- The customer's grip on a coin-operated gumball machine: one full clockwise turn by hand, by children too.
- Datum: the stem's axis, and the front of the domed bearing that the stem comes out of. The dome is 14 mm across at its front and widens to 27 mm, 5.5 mm further back.
- The steel stem, 8.85 mm thick and knurled at its end, stands 15.2 mm out of the dome. It has a groove, 7.8 mm in diameter, from 2.7 to 4.7 mm out. Handle and stem must never part.
- Torque: 0.7 N m in use, 4 N m when a refused customer wrenches it.
- At rest, leave the front free from 15 mm above the axis upward, for coin and thumb. Stay within 35 mm of the axis, clear of the outlet below.
- Bright finish, wiped weekly. 20,000 a year.

A bar across the stem gives a child leverage and leaves the coin slot free. It is 55 mm long and 13.5 mm high, so 4 N m means 4000 / 55 = 73 N at each end, and normal use 13 N.

I cast it in zinc directly round the stem. The metal fills knurl and groove, which saves a pin and a drilled hole. On the 10.5 mm behind the stem's end, 4 N m is 900 N over 292 mm², 3 MPa, and the groove takes any pull.

The grip is 18.5 mm deep. Solid, it would be heavy and would sink as it cools, so it is hollow from behind with walls of 2.2 mm. A block round the stem joins both long sides and carries the torque into them.

The rear edge runs 0.2 mm in front of the dome. The parting line lies on it, out of sight, and the front edges are rounded by 1.2 mm before polishing and chrome.

The part in CadQuery (millimetres):

```python
"""Handle. The z axis is the stem's and runs inward, away from the customer; the front of the dome lies at z = -9.3."""

import cadquery as cq

WALL = 2.5
WING_L, WING_H, WING_REAR, WING_END, WING_FRONT = 55, 13.5, -9.5, -21, -28
WING_WALL = 2.2
STEM = 8.85
STEM_FOOT = -24.5
GROOVE = 7.8
GROOVE_Z = (-14, -12)
CARRIER_FRONT = -1.1


def block(w, d, r, z, to, draft):
    return (
        cq.Workplane("XY", origin=(0, 0, z))
        .workplane(invert=to < z)
        .placeSketch(cq.Sketch().rect(w, d).vertices().fillet(r))
        .extrude(abs(to - z), taper=draft)
    )


def wing(wall):  # the grip, or with a wall the hollow in it
    end = WING_END + wall
    profile = (
        cq.Workplane("XZ")
        .moveTo(-WING_L / 2, end)
        .threePointArc((0, WING_FRONT + wall), (WING_L / 2, end))
        .lineTo(WING_L / 2 + 1, 0)
        .lineTo(-WING_L / 2 - 1, 0)
        .close()
        .extrude(WING_H, both=True)
    )
    grip = block(WING_L - 2 * wall, WING_H - 2 * wall, 3.5 - wall, WING_REAR, WING_FRONT - 1, 2)
    return grip.intersect(profile)


def make_stem():  # its knurled and grooved end is cast into the handle
    return (
        cq.Workplane("XY", origin=(0, 0, STEM_FOOT))
        .circle(STEM / 2)
        .extrude(GROOVE_Z[0] - STEM_FOOT)  # the knurl is drawn plain
        .faces(">Z")
        .workplane()
        .circle(GROOVE / 2)
        .extrude(GROOVE_Z[1] - GROOVE_Z[0])
        .faces(">Z")
        .workplane()
        .circle(STEM / 2)
        .extrude(CARRIER_FRONT - GROOVE_Z[1])
    )


handle = (
    wing(0)
    .faces("<Z")
    .edges()
    .fillet(1.2)
    .cut(wing(WING_WALL))  # cored out from behind
    .union(block(STEM + 5.5, WING_H - WALL, 1, WING_FRONT + 1.5, WING_REAR, 2))
    .cut(make_stem())
)

result = handle
```
